A greenhouse robot's base is a folded trough of 4 mm aluminium 5052, 312 mm wide inside, and it needs a cross wall that keeps its sides square and parts the battery from the wheel drives. The trough's lower corners have a 5 mm inner radius, and its sides stand upright to 177 mm above the floor, where they bend outward. Between the gearboxes and the 280 mm wide, 227 mm high battery there are 12 mm of room; the 11 kg battery may lean on the wall with 17 N in a hard stop, weight matters, and 40 are built a year.

The wall is welded in, so I cut it from the trough's own alloy and gauge: 5052, 4 mm, flat from the laser. It takes 4 of the 12 mm between gearboxes and battery. It fills the full 312 mm width and stops at 177 mm, where the sides cease to be flat and a weld would lose its edge. Two 12 mm chamfers pass the trough's bent corners without touching the radius.

A solid plate would weigh 0.59 kg. What squares the trough is the frame along its edges, so three windows of 78 × 129 mm take out 0.32 kg. Ribs of 17 mm stay between them and 22 mm at the sides. The battery is far wider than a window and still leans on the ribs. The windows' corners have a 16 mm radius, which keeps the load flowing round them.

CAD program (FreeCAD, mm):

```python
"""Bulkhead. z = 0 is the underside of the trough's 4 mm floor, so the wall stands from z = 4 to 181; y = 0 is its face toward the wheel drives."""

import FreeCAD as App
import Part
from FreeCAD import Vector

TUB_T = 4
TUB_R = 5
TUB_HALF = 160
TUB_Z = 80
TUB_IN = TUB_HALF - TUB_T
LEDGE_Z = 270


def mirrored(half):
    return half + [(-u, v) for u, v in reversed(half)]


def window(x, width, z0, z1, r):
    """A cutter through the wall, centred on x, with its four corners rounded."""
    box = Part.makeBox(width, TUB_T + 2, z1 - z0, Vector(x - width / 2, -1, z0))
    corners = [e for e in box.Edges if e.BoundBox.YLength > TUB_T]
    return box.makeFillet(r, corners)


top = LEDGE_Z - TUB_Z - TUB_T - TUB_R
outline = mirrored([(TUB_IN - 12, TUB_T), (TUB_IN, TUB_T + 12), (TUB_IN, top)])
points = [Vector(x, 0, z) for x, z in outline]
piece = Part.Face(Part.makePolygon(points + points[:1])).extrude(Vector(0, TUB_T, 0))
for x in (-95, 0, 95):
    piece = piece.cut(window(x, 2 * 39, 28, top - 24, 16))

result = piece
Part.show(result)
```
